- Ends the opening stroke of a gripper finger, and closes part of the slot in which its gear turns, to keep grease in.
- Datum: the finger crank's pivot. x points away from the gripper's axis, z toward the fingertips.
- Slot: 12.4 mm wide between two aluminium cheeks, which may be drilled. A bridge closes it at z = 21 mm.
- The cheeks' outer edge is the straight line that touches a 7 mm radius round the pivot and a 6 mm radius round (−15.6, 23.5). Nothing may stand out past it.
- Gear: 8 mm wide. Fully open, its flat edge lies on the line from (1.7, −1.0) to (−10.9, 17.4).
- Crank: hub radius 7 mm. Fully shut, its upper edge rises outward at 45°, 7 mm from the pivot.
- Worst case: one worm drives both fingers' cranks, with 13 Nm each; the crank that meets its stop first takes all 26 Nm.
- 2,000 a year.

The block fills the wedge between open gear, shut crank and bridge. Its inner face follows the gear's flat edge exactly, so the two meet over a surface and not at a corner. At a lever of about 15 mm, 26 Nm presses with 1,730 N. Over some 8 × 11 mm that is 20 MPa, so 6061 is enough.

The lower outer face slopes at 45°, parallel to the shut crank and 0.3 mm clear of it. The top lies 0.02 mm under the bridge, which backs the block up. The outside follows the cheeks' edge.

At 12.3 mm thick it slides into the slot with 0.05 mm on each side, close enough to hold grease.

One 3 mm pin through both cheeks carries it, at (−4.2, 12.9). The full force shears that pin at about 122 MPa, which plain steel bears. The block is milled from bar, and this pin's hole is reamed to 3.02 mm so the pin slips through.

A second 3 mm pin through both cheeks, at (−7.7, 17.8), keeps the block from turning on the first. Its whole top lies on the gear's side of the first pin, so the bridge stops it one way only; the other way it would swing freely in mid-stroke. The opening gear would push it back, but the shutting crank could jam on it: turned some 30°, the block would point its lower corner, 5.6 mm from the first pin, straight at the crank, whose edge has to pass 5.1 mm from that pin. The finger would then stick just short of shut.

The second pin's hole in the block is drilled to 3.1 mm, so that both pins go in. The play this leaves moves the lower corner by less than 0.1 mm, within its 0.3 mm gap. The cheeks' designer is asked for a hole in each cheek at that place, reamed to 2.98 mm so that the pin is pressed in.

CAD program (build123d, mm):

```python
"""Stop block. Lies under the palm's bridge; its inner face ends the opening, its outer one clears the shut crank.

Drawn flat, with the brief's z along y. The origin lies on the gripper's axis, and the crank's pivot stands at (30.6, 58.5)."""

from collections import namedtuple
from math import acos, atan2, cos, hypot, radians, sin, tan
from build123d import *

SLIP = 0.02
PILOT = 0.05
PIN_SLIP = 0.02
PITCH = {2: 0.4, 2.5: 0.45, 3: 0.5, 4: 0.7, 6: 1, 8: 0.75, 20: 1.5}  # M8 and M20 are fine threads
DRILL_POINT = 140
DOWEL_D = 3
GRIPPER_H = 39
PALM_NECK = 29
PALM_TOP = 88
PALM_CROWN = 15
PALM_BRIDGE = 79.5
STOP_PIN = (26.4, 71.4)
TURN_PIN, TURN_HOLE_D = (22.9, 76.3), 3.1  # a second pin keeps the block from turning; its hole has room, so that both pins go in
STOP_NOSE = 27.8
CRANK_PIVOT = (30.6, 58.5)
HUB_R = 7
BLADE = 12
SIDE_PLAY = 0.2
FINGER_ANGLE, FINGER_SHUT, FINGER_OPEN = 12, -5, 41
WORM_MODULE = 1
SECTOR_TEETH = 44
Holes = namedtuple("Holes", "kind places d depth through counterbore countersink run_out", defaults=(True, None, None, 1))


def reamed(places, d, depth, through=True, **more):
    return Holes("reamed", places, d, depth, through, **more)


def drilled_size(holes):
    """Diameter and full depth of the drill that starts a hole."""
    if holes.kind == "tapped":
        return holes.d - PITCH[holes.d], holes.depth + (0 if holes.through else 2.5 * PITCH[holes.d])
    if holes.kind == "reamed":
        return round(holes.d - 0.22, 1), holes.depth + (0 if holes.through else holes.run_out)
    return holes.d, holes.depth


def chamfered(profile):
    """The corners of a profile of (r, z); a third number chamfers that corner."""
    points = []
    for before, corner, after in zip(profile[-1:] + profile[:-1], profile, profile[1:] + profile[:1]):
        if len(corner) == 2:
            points.append(corner)
            continue
        for other in (before, after):
            share = corner[2] / hypot(other[0] - corner[0], other[1] - corner[1])
            points.append((corner[0] + share * (other[0] - corner[0]), corner[1] + share * (other[1] - corner[1])))
    return points


def half_section(profile):
    with BuildSketch(Plane.XZ, mode=Mode.PRIVATE) as section:
        with BuildLine():
            Polyline(chamfered(profile), close=True)
        make_face()
    return section.sketch


def drill(*groups):
    """Cuts groups of holes into the piece being built."""
    for holes in groups:
        r, (core, depth) = holes.d / 2, drilled_size(holes)
        mouth = [(r, 0)]
        if holes.counterbore:
            wide, deep = holes.counterbore
            mouth = [(wide / 2, 0), (wide / 2, -deep), (r, -deep)]
        if holes.countersink:
            mouth = [(holes.countersink / 2, 0), (r, r - holes.countersink / 2)]
        pilot = [(core / 2, -holes.depth), (core / 2, -depth)] if depth > holes.depth else []
        point = 0 if holes.through else core / 2 / tan(radians(DRILL_POINT / 2))
        with BuildPart(mode=Mode.PRIVATE) as tool:
            revolve(half_section([(0, 0), *mouth, (r, -holes.depth), *pilot, (0, -depth - point)]), Axis.Z)
        with Locations(*holes.places):
            add(tool.part, mode=Mode.SUBTRACT)


def belt(*circles):
    """The outline of a belt laid anticlockwise round circles ((x, y), radius)."""
    runs = []
    for (a, ra), (b, rb) in zip(circles, circles[1:] + circles[:1]):
        normal = atan2(b[1] - a[1], b[0] - a[0]) - acos((ra - rb) / hypot(b[0] - a[0], b[1] - a[1]))
        out = Vector(cos(normal), sin(normal))
        runs.append((Vector(a) + out * ra, Vector(b) + out * rb))
    with BuildSketch(mode=Mode.PRIVATE) as outline:
        with BuildLine():
            for (start, end), (following, _) in zip(runs, runs[1:] + runs[:1]):
                Line(start, end)
                TangentArc(end, following, tangent=end - start)
        make_face()
    return outline.sketch


def polar(r, angle):
    return r * cos(radians(angle)), r * sin(radians(angle))


def pin_holes(points, d, half):
    return reamed([Pos(x, y, half) for x, y in points], d, 2 * half)


SECTOR_FROM = 168 + FINGER_SHUT - FINGER_ANGLE
STOP_FLANK = ((2, 0), polar(WORM_MODULE * (SECTOR_TEETH / 2 - 1.5), SECTOR_FROM))  # the sector's flat edge under its teeth, which meets the stop block


def palm_outline():
    right = [((PALM_NECK - 3, GRIPPER_H), 3), (CRANK_PIVOT, HUB_R), ((PALM_CROWN, PALM_TOP - 6), 6)]
    return belt(*right, *[((-x, z), r) for (x, z), r in right[::-1]])


COVER_HALF, COVER_GAP = BLADE / 2 + SIDE_PLAY - PILOT, 0.3


def swung(angle):
    """The frame of a crank's pivot, turned from where it is drawn to that angle of the finger."""
    return Pos(*CRANK_PIVOT) * Rot(0, 0, FINGER_ANGLE - angle)


def cover_holes(pin):
    return [pin_holes([pin], DOWEL_D + PIN_SLIP, COVER_HALF), Holes("plain", [Pos(*TURN_PIN, COVER_HALF)], TURN_HOLE_D, 2 * COVER_HALF)]


def slot_cover(pin, *points):
    with BuildPart() as cover:
        with BuildSketch():
            Polygon(*points, align=None)
            add(palm_outline(), mode=Mode.INTERSECT)
        extrude(amount=COVER_HALF, both=True)
        drill(*cover_holes(pin))
    return cover.part


heel, toe = ((swung(FINGER_OPEN) * Pos(*p)).position for p in STOP_FLANK)
top, nose = PALM_BRIDGE - SLIP, CRANK_PIVOT[1] + HUB_R + COVER_GAP
on_flank = lambda z: (heel.X + (toe.X - heel.X) * (z - heel.Y) / (toe.Y - heel.Y), z)

result = slot_cover(STOP_PIN, on_flank(top), on_flank(nose + 1), (STOP_NOSE, nose + 0.2), (STOP_NOSE + top - nose, top))
```
